The deck joins a grinding machine's welded base to its rotary table and column. Millimetres; x from the middle, y from the cabinet's front.
- Frame below: 50 mm rails, 646 wide, y 2 to 758; cross rail y 502 to 552.
- Table housing, from below at (0, 245): pilot 190, flange 245, six M10 on 220.
- Column foot, 28 thick, y 480 to 710: six M16x55 at x ±176, y 510, 595, 680; 12 mm dowels at (-176, 553), (176, 637).
- Belt drive below: M8 at x ±88, y 405.6 and 461.6.
- Drain stay below, coolant pan above: M6 at (±30, 82) and (±140, 50 and 390).
- Passages: 50 at (140, 115), 60 at (±238, 650), 30 at (245, 470), screwdriver at (±240, 80 and 200).
- Loads: 700 N down on the table; 800 kg lifted by the column, pull at y 415.
- 180 a year.

Table and column must stay square to each other, so both seat on one S235 plate. It is flame-cut and machined from below, with a 250 mm spot face, 1 mm deep, for the table's flange. Top and 190 mm bore are cut true to that seat once the base is welded, because welding would pull them out of line.

The plate is 38 mm thick. The column's screws enter it by 55 − 28 = 27 mm and end 11 mm above its underside, clear of the cross rail under the front pair. The M10 holes with their drill run-out end 10.5 mm below the top, so they don't break through under the pan.

In a lift the column's foot tips about its rear edge. If the front pair held everything, each screw would carry 7848 × 295 / 200 / 2 = 5788 N, or 37 MPa on 157 mm².

Four more M16 holes take eye bolts for handling the bare base.

CAD program (build123d, mm):

```python
"""Deck."""

import math
from build123d import *

def grid(us, vs):
    """Every pair of the two rows of coordinates."""
    return [(u, v) for u in us for v in vs]


def both(u):
    return (-u, u)


def row(count, pitch, centre=0):
    return [centre + (k - (count - 1) / 2) * pitch for k in range(count)]


def ring(circle, count, start=0):
    """Places on a bolt circle."""
    turns = [math.radians(start + 360 * k / count) for k in range(count)]
    return [(circle / 2 * math.cos(a), circle / 2 * math.sin(a)) for a in turns]


PITCH = {3: 0.5, 4: 0.7, 5: 0.8, 6: 1, 8: 1.25, 10: 1.5, 12: 1.75, 16: 2, 20: 2.5}
CORE = {3: 2.5, 4: 3.3, 5: 4.2, 6: 5, 8: 6.8, 10: 8.5, 12: 10.2, 16: 14, 20: 17.5}
SKIN = 2  # the cabinet's sheet; the deck lies inside it
CAB_W = 650
CAB_D = 760
TOP_SCREWS = grid(both(240), (80, 200))
TUBE = 50
TUBE_R = 8
FRAME_W = CAB_W - 2 * SKIN
DECK_T = 38
PARTITION_Y = 500
POST_Y = (SKIN + TUBE / 2, PARTITION_Y + SKIN + TUBE / 2, CAB_D - SKIN - TUBE / 2)
CABLE_HOLES, CABLE_HOLE_D = grid(both(238), [650]), 60
HOSE_HOLE = (245, 470)
HOSE_HOLE_D = 30
DRIVER_HOLE_D = 20  # under each worktop screw
DECK_EYES = grid(both(170), [233]) + grid(both(238), POST_Y[1:2])  # eye bolts M16 lift the welded base, through the opening in its top
TABLE_Y = 245
CARRIER_D = 190
CARRIER_SCREWS = ring(220, 6, 30)
CARRIER_SEAT = (250, 1)  # spot face under the deck
BELT_CENTRES = 188.6
GEAR_Y = TABLE_Y + BELT_CENTRES
CRADLE_SCREWS = grid(both(88), both(28))
WHEEL_D = 150
WHEEL_RIM = 10
WHEEL_Y = TABLE_Y + (WHEEL_D - WHEEL_RIM) / 2  # the middle of the rim crosses the table's axis
HEAD_BACK = 135
SLIDE_Y = WHEEL_Y + HEAD_BACK
BLOCK_H = 40
RAIL_Y = SLIDE_Y + BLOCK_H
BAR_T = 35
COLUMN_Y = RAIL_Y + BAR_T
COLUMN_SCREWS, COLUMN_DOWELS, DOWEL_D = grid(both(176), row(3, 85, 70)), [(-176, 28), (176, 112)], 12
PAN_SCREWS = grid(both(140), (50, 390))
SPOUT_AT = (140, 115)
SPOUT_HOLE = 50
STAY_SCREWS = grid(both(30), [82])
CUT = Mode.SUBTRACT
WAY = {"X": Vector(1, 0, 0), "Y": Vector(0, 1, 0), "Z": Vector(0, 0, 1)}
ORIGIN = [(0, 0)]


def shift(places, u=0, v=0):
    return [(a + u, b + v) for a, b in places]


def point(axis, level, place):
    u, v = place
    return Vector({"X": (level, u, v), "Y": (u, level, v), "Z": (u, v, level)}[axis])


def across(axis, level):
    """The sketch plane across an axis."""
    return {"X": Plane.YZ.offset(level), "Y": Plane.XZ.offset(-level), "Z": Plane.XY.offset(level)}[axis]


def prism(sketch, axis, span, mode=Mode.ADD):
    """Extrudes a sketch between two levels of an axis."""
    extrude(across(axis, min(span)) * sketch, amount=max(span) - min(span), dir=WAY[axis], mode=mode)


def outline(corners, radius=0):
    with BuildSketch(mode=Mode.PRIVATE) as sketch:
        with BuildLine():
            Polyline(*corners, close=True)
        make_face()
        if radius:
            fillet(sketch.vertices(), radius)
    return sketch.sketch


def oblong(us, vs, radius=0):
    return outline([(us[0], vs[0]), (us[1], vs[0]), (us[1], vs[1]), (us[0], vs[1])], radius)


def boss(d, axis, span, places=ORIGIN, mode=Mode.ADD):
    with Locations(*[Plane(point(axis, sum(span) / 2, p), z_dir=WAY[axis]).location for p in places]):
        Cylinder(d / 2, abs(span[1] - span[0]), mode=mode)


def drill(d, axis, span, places=ORIGIN):
    boss(d, axis, span, places, CUT)


def tap(d, axis, face, depth, places=ORIGIN):
    """Blind tapped holes; the core drill runs three pitches past the thread."""
    drill(d, axis, (face, face + depth), places)
    drill(CORE[d], axis, (face, face + depth + math.copysign(3 * PITCH[d], depth)), places)


through = (0, DECK_T)
with BuildPart() as deck:
    prism(oblong(both(FRAME_W / 2), (SKIN, CAB_D - SKIN), TUBE_R), "Z", through)
    drill(CARRIER_D, "Z", through, [(0, TABLE_Y)])
    drill(CARRIER_SEAT[0], "Z", (0, CARRIER_SEAT[1]), [(0, TABLE_Y)])
    drill(SPOUT_HOLE, "Z", through, [SPOUT_AT])
    drill(CABLE_HOLE_D, "Z", through, CABLE_HOLES)
    drill(HOSE_HOLE_D, "Z", through, [HOSE_HOLE])
    drill(DRIVER_HOLE_D, "Z", through, TOP_SCREWS)
    drill(16, "Z", through, shift(COLUMN_SCREWS, 0, COLUMN_Y) + DECK_EYES)
    drill(DOWEL_D, "Z", through, shift(COLUMN_DOWELS, 0, COLUMN_Y))
    tap(6, "Z", DECK_T, -14, PAN_SCREWS)
    tap(10, "Z", CARRIER_SEAT[1], 22, shift(CARRIER_SCREWS, 0, TABLE_Y))
    tap(8, "Z", 0, 20, shift(CRADLE_SCREWS, 0, GEAR_Y))
    tap(6, "Z", 0, 14, STAY_SCREWS)

result = deck.part
```
